- Last gear of a robot vacuum cleaner's brush drive. It turns the roller and lets it come out without tools.
- Datum: the gear-side face of a fixed sintered bronze bush, 12 mm bore, 6 mm long. The roller lies on the bush's far side.
- Driven by an acetal pinion: 12 teeth, module 0.8, 20°, shift +0.2, 12 mm away, spanning 0.2 to 4.7 mm on the gear side. A wide pulley begins at 4.7 mm.
- Required ratio: 1.5:1.
- The roller ends in a square with 0.9 mm corner radii, 6.25 mm wide at its shoulder and 6.1 mm at its tip. Its tip lies 0.2 mm inside the bush and its shoulder 7.5 mm from the datum.
- The roller must tilt about 7° while it is drawn out.
- 1,100 rpm; 0.04 N m in work, 0.11 N m at a jam.
- Damp air and hair; 50,000 a year.

Gear, bearing journal and socket go into one moulding, so the torque passes no joint except the roller's square. The ratio asks for 18 teeth. A shift of −0.2 answers the pinion's +0.2 and keeps the 12 mm centres. At a jam the teeth carry 0.11 N m / 7.2 mm = 15 N.

I choose PA6 because it runs well against both the acetal pinion and the bronze bush. It swells in damp air, so the journal is 11.8 mm in the 12 mm bore. The teeth are 4.3 mm wide and stop 0.2 mm short of the pulley.

The socket is 6.55 mm square and straight, without draft. It holds the roller's square inside the bush, so the roller's own load doesn't tip the gear. The tooth load does: it acts about 2.4 mm outside the bush and tips the gear within the journal's play, by up to 0.2 mm / 6 mm = 1.9°, so the teeth bear harder at their end next to the bush. The outer 3.2 mm of the socket flares by 8° a side, which lets the roller tilt out.

The part in CadQuery (millimetres):

```python
"""Socket gear. The brief's datum is at z = -2.5, and +z points to the roller."""

import math
import cadquery as cq

WALL = 2.5
DRIVE_SQUARE = 6.25
BRUSH_BUSH = (12, 15, 6)
BRUSH_MODULE = 0.8
BRUSH_WHEEL = 18
BRUSH_SHIFT = 0.2


def polar(r, angle):
    return r * math.cos(math.radians(angle)), r * math.sin(math.radians(angle))


def centred(w, h, r):
    return cq.Sketch().rect(w, h).vertices().fillet(r)


def gear(plane, module, teeth, shift):
    """Involute teeth of 20 degrees, each thinned by 0.1 module for backlash."""
    pitch, pressure = module * teeth / 2, math.radians(20)
    base, tip, root = pitch * math.cos(pressure), pitch + module * (1 + shift), pitch - module * (1.25 - shift)
    involute = lambda a: math.tan(a) - a
    half = lambda r: math.degrees((math.pi / 2 + 2 * shift * math.tan(pressure) - 0.1) / teeth + involute(pressure) - involute(math.acos(min(base / r, 1))))
    middle = 0.6 * base + 0.4 * tip
    outline = plane.moveTo(*polar(root, half(base) - 360 / teeth))
    for k in range(teeth):
        mid = k * 360 / teeth
        outline = (
            outline.lineTo(*polar(root, mid - half(base)))
            .lineTo(*polar(base, mid - half(base)))
            .threePointArc(polar(middle, mid - half(middle)), polar(tip, mid - half(tip)))
            .lineTo(*polar(tip, mid + half(tip)))
            .threePointArc(polar(middle, mid + half(middle)), polar(base, mid + half(base)))
            .lineTo(*polar(root, mid + half(base)))
        )
    return outline.close()


top, socket = BRUSH_BUSH[2] - WALL + 1.1, DRIVE_SQUARE + 0.3

wheel = gear(cq.Workplane("XY", origin=(0, 0, -7)), BRUSH_MODULE, BRUSH_WHEEL, -BRUSH_SHIFT).extrude(7 - 2.7)
hub = cq.Workplane("XY", origin=(0, 0, -2.7)).circle(BRUSH_BUSH[0] / 2 - 0.1).extrude(top + 2.7)
drive = cq.Workplane("XY", origin=(0, 0, -4.8)).placeSketch(centred(socket, socket, 0.7)).extrude(top + 4.8)
lead_in = cq.Workplane("XY", origin=(0, 0, top)).placeSketch(centred(socket + 0.9, socket + 0.9, 1.2)).extrude(-3.5, taper=8)

result = wheel.union(hub).cut(drive).cut(lead_in)
```
